- One of two equal discs, side by side on a fixed 12 mm axle, that turn a rubber track round at the front of a robot.
- Datum: the track's middle; distances run outward along the axle.
- The track's edge is at 75 mm. Its guide teeth, which point inward, reach out to 49 mm, and the disc must run outside them.
- The belt bends here to an inside radius of 70 mm.
- Bearings: two 6201-2RS, 12 x 32 x 10 mm.
- Load: up to 1.8 kN per disc; about 90 rpm.
- Stones, mud, standing water; -20 to 55 °C.
- 800 a year, with no money for moulds.

PA6 is tough against stones, doesn't rust and is kind to the belt. At 800 a year without a mould, it is turned from bar.

The disc is 140 mm across and 24 mm wide, from 51 to 75 mm: it fills the belt out to its edge and stays 2 mm off the guide teeth. That width takes a bearing in each face with 4 mm left between. The seats are bored 31.92 mm for a press fit, but nylon swells when wet and the grip may ease. So the 4 mm is left as a rib with a 28 mm bore, behind which neither bearing can move inward. Pressure in the seats is low: 1,800 / (2 x 32 x 10) = 2.8 MPa.

A dish 5 mm deep in one face saves about 33 g, and its 4 mm corner radii avoid notches. The rim's edges are rounded to 2 mm.

The model, in CadQuery:

```python
"""Idler disc. z = 0 is its own middle, 63 mm out from the track's middle; z points outward, to the dished face."""

import cadquery as cq

LEAD_IN = 0.5
IDLER_D = 140
IDLER_DISH = 104
WHEEL_W = 24
DISH_DEPTH = 5
DISH_R = 4
WHEEL_HUB_D = 50
B6201 = (12, 32, 10)
NYLON_PRESS = 0.08


diameter = IDLER_D
bearing = B6201
dish = IDLER_DISH
tread = WHEEL_W

_, outside, width = bearing
seat, face = outside - NYLON_PRESS, tread / 2

disc = (
    cq.Workplane("XY")
    .cylinder(tread, diameter / 2)
    .edges("%CIRCLE").fillet(2)
    .faces(">Z").workplane().cboreHole(outside - 4, seat, width)
    .faces("<Z").workplane().hole(seat, width)
    .faces("<Z or >Z").edges(cq.selectors.RadiusNthSelector(0)).chamfer(LEAD_IN)
)

groove = (
    cq.Workplane("XZ")
    .polyline([
        (WHEEL_HUB_D / 2, face),
        (WHEEL_HUB_D / 2 + DISH_DEPTH / 2, face - DISH_DEPTH),
        (dish / 2 - DISH_DEPTH / 2, face - DISH_DEPTH),
        (dish / 2, face),
    ])
    .close()
    .revolve(360, (0, 0, 0), (0, 1, 0))
    .faces("<Z").edges().fillet(DISH_R)
)

result = disc.cut(groove)
```
